Inside a robot's body, a plastic hood encloses a pair of gears but is open inboard. Close that side, so that loose 1.3 mm leads cannot reach teeth, hubs or set screw. Origin: shaft axis at the body's mid-plane; y up, z outboard, mm.

- Hood's open edge: z 24.4; x −48.4 to 17, top y 18.4, rounded about the motor axis at x −30. Its roof has a 1.8 pilot at x −15, z 28.7. The shaft gear's teeth pass its end wall, at x 17, in a slit from y −5.25 to 5.25; before it stands the other drive's motor, 24.4 across, its axis at x 30, y 0.
- Floor: y −24.5.
- Gearmotor, 25 across, runs inboard from z 16.5; it may sit 0.5 either way in x. Its bracket is 46 wide, to z 18.5.
- Bracket bed: 51 wide, z 1.5 to 19.5, top y −17.5.
- Shaft gear: hub 20 across, from z 15.5; teeth 32 across, from z 24.5.
- It is fitted after the motor, from straight above.
- 40 a year.

Fitting from above, over a motor that is already in place, decides the shape: the inboard wall has a slot 26.6 mm wide, open at the bottom, which drops astride the gearhead. That width is the motor's 25 mm, its 1 mm of adjustment and 0.3 a side.

The outline continues the hood's and butts on its edge. The walls are only 1 mm, because the cover carries no load; the inboard wall is thicker round the gearhead alone. Beside the shaft gear's hub its inner face lies 1 mm from the hub. Below, the walls are cut away round the bracket and its bed with at least 0.3 mm to spare, and they stop 0.3 mm above the floor, so the tab seats before the bottom does.

The leads set the inboard wall's thickness round the gearhead. At 1 mm it would leave 2 mm to the bracket, and the slot under the gearhead and the side wall's cut at x −48 would both open into that gap, where a 1.3 mm lead can pass to the shaft gear's hub. So from x −48.4 to −12 the wall is 2.7 mm thick, to z 16.2, and leaves 0.3 mm. Its lower edge is chamfered 1.5 mm to clear the bracket's bend, and leaves less than 1 mm there. The side wall's cut begins at z 16.2 and ends at y −0.5, which is 0.3 to 1.2 mm from the bracket's sloping edge, wherever the motor sits.

A hole of about 2 mm stays at the side wall's foot, under the bracket's bend, where a cover fitted from above cannot reach. A plug of 3 mm sponge cord, pushed in from outside once the cover is screwed down, closes it.

The hood's slit lets a lead in too: the other drive's motor is round, and leaves 1.8 mm at the slit's corners. Polyester tape 0.1 mm thick must cover the slit on the hood's outer face, up to the hood's edge, before the motors go in. It lies 1 mm from the teeth and at least 0.2 mm from that motor; the cover's own notch, 1 mm wide, is too narrow for a lead.

The tab, 7 mm wide and 2.2 thick, lies on the hood's roof and takes one tapping screw from above. A small notch in the end wall is clear of the teeth.

Such a thin box with cut-outs on several sides suits sintered PA12.

CAD program (CadQuery, mm):

```python
"""Gear cover. In a drive's frame. It drops over the motor and its bracket, butts on the hood, and shields the teeth, hubs and set screw from the leads."""

import cadquery as cq

FAR = 400  # reach of cutting bodies
AXLE_H = 26.5
FLOOR_T = 2
PLAY = 0.3
TAP_CLEAR = 2.5
MOTOR_D = 25
MOTOR_Z = 16.5
MODULE = 1
TEETH = 30
CENTRES = MODULE * TEETH
PINION_HUB, PINION_Z = (10, 5), 19.5
HOOD_R = 17.2
HOOD_T = 1.2
HOOD_END = 17
HOOD_WEB = (20, 2)
HOOD_EDGE, HOOD_SLIT = PINION_Z + PINION_HUB[1] - PLAY / 2, 10.5  # the teeth pass its end wall in a slit, which the other drive's motor hides only in part
COVER_Z = 13.5
COVER_T = 1
COVER_TAB = (7, 2.2)
COVER_STOP = (-12, MOTOR_Z - PLAY)  # as far as this x the inboard wall is thickened to this z, so that no lead passes between it and the bracket
COVER_CUT, COVER_CHAMFER = -0.5, 1.5  # top of the side wall's cut round the bracket; the thick wall's lower edge clears the bracket's bend
SHEET_T = 2
BRACKET_W = 46
BRACKET_FOOT = 16
BRACKET_H = 19.5
FENCE = 2
MESH_SET = 1
BED = (BRACKET_W + MESH_SET + 2 * FENCE, BRACKET_FOOT + FENCE, AXLE_H - BRACKET_H + SHEET_T)
HOUSING_FLANGE = 10
HOUSING_L = 34
HOUSING_SEAT = 55
HOUSING_Z = HOUSING_SEAT + HOUSING_FLANGE - HOUSING_L
COVER_PLACE = (-CENTRES / 2, HOOD_R + HOOD_T, (HOOD_EDGE + HOUSING_Z + HOOD_WEB[1]) / 2)  # on the hood, over the gap between the gears
BED_PLACE = (-CENTRES, -AXLE_H, MOTOR_Z + SHEET_T - BRACKET_FOOT / 2)


def gear_case(z0, z1, inset=0.0):
    """In a drive's frame: the outline round both gears, down to the underside, or the room so far within it."""
    r = HOOD_R + HOOD_T - inset
    underside = FLOOR_T + PLAY - AXLE_H
    return (
        cq.Workplane("XY", origin=(0, 0, z0))
        .moveTo(-CENTRES - r, underside)
        .lineTo(-CENTRES - r, 0)
        .tangentArcPoint((-CENTRES, r), relative=False)
        .lineTo(HOOD_END - inset, r)
        .lineTo(HOOD_END - inset, underside)
        .close()
        .extrude(z1 - z0)
    )


def gear_slit():
    """Room for the shaft gear's teeth in the end walls of hood and cover."""
    return (
        cq.Workplane("XY")
        .box(HOOD_T, HOOD_SLIT, HOUSING_Z - HOOD_EDGE + COVER_T, centered=(False, True, False))
        .translate((HOOD_END - HOOD_T, 0, HOOD_EDGE - COVER_T))
    )


thick = (
    cq.Workplane("XY")
    .box(FAR, FAR, COVER_STOP[1] - COVER_Z, centered=(False, True, False))
    .translate((COVER_STOP[0] - FAR, 0, COVER_Z))
)
cover = (
    gear_case(COVER_Z, HOOD_EDGE)
    .cut(gear_case(COVER_Z + COVER_T, HOOD_EDGE, COVER_T).cut(thick))
    .cut(gear_slit())
)

# room for the gearhead, the bracket's upright and its bed, wherever the backlash is set
gearhead_d = MOTOR_D + MESH_SET + 2 * PLAY
gearhead = (
    cq.Workplane("XY", origin=(-CENTRES, -AXLE_H / 2, COVER_Z))
    .slot2D(AXLE_H + gearhead_d, gearhead_d, 90)
    .extrude(MOTOR_Z - COVER_Z)
)
over_bed, inner, outer = BED[2] + 2 * PLAY - AXLE_H, COVER_STOP[1], MOTOR_Z + SHEET_T + PLAY
upright = (  # a plug of sponge cord closes the hole that stays under the bend
    cq.Workplane("YZ", origin=(-CENTRES, 0, 0))
    .polyline([
        (COVER_CUT, inner), (over_bed + COVER_CHAMFER, inner), (over_bed, inner - COVER_CHAMFER),
        (-AXLE_H, inner - COVER_CHAMFER), (-AXLE_H, outer), (COVER_CUT, outer),
    ])
    .close()
    .extrude(BRACKET_W / 2, both=True)
)
bed = (
    cq.Workplane("XY")
    .box(BED[0] + 2 * PLAY, BED[2] + 2 * PLAY, BED[1] + 2 * PLAY, centered=(True, False, True))
    .translate(BED_PLACE)
)
cover = cover.cut(gearhead).cut(upright).cut(bed)

# tab, which lies on the hood
tab_r, tab_drop = COVER_TAB[0] / 2, COVER_PLACE[2] - MOTOR_Z - SHEET_T
tab = (
    cq.Workplane("XZ", origin=COVER_PLACE)
    .moveTo(-tab_r, 0)
    .lineTo(-tab_r, -tab_drop)
    .lineTo(tab_r, -tab_drop)
    .lineTo(tab_r, 0)
    .threePointArc((0, tab_r), (-tab_r, 0))
    .close()
    .moveTo(0, 0)
    .circle(TAP_CLEAR / 2)
    .extrude(-COVER_TAB[1])
)

result = cover.union(tab)
```
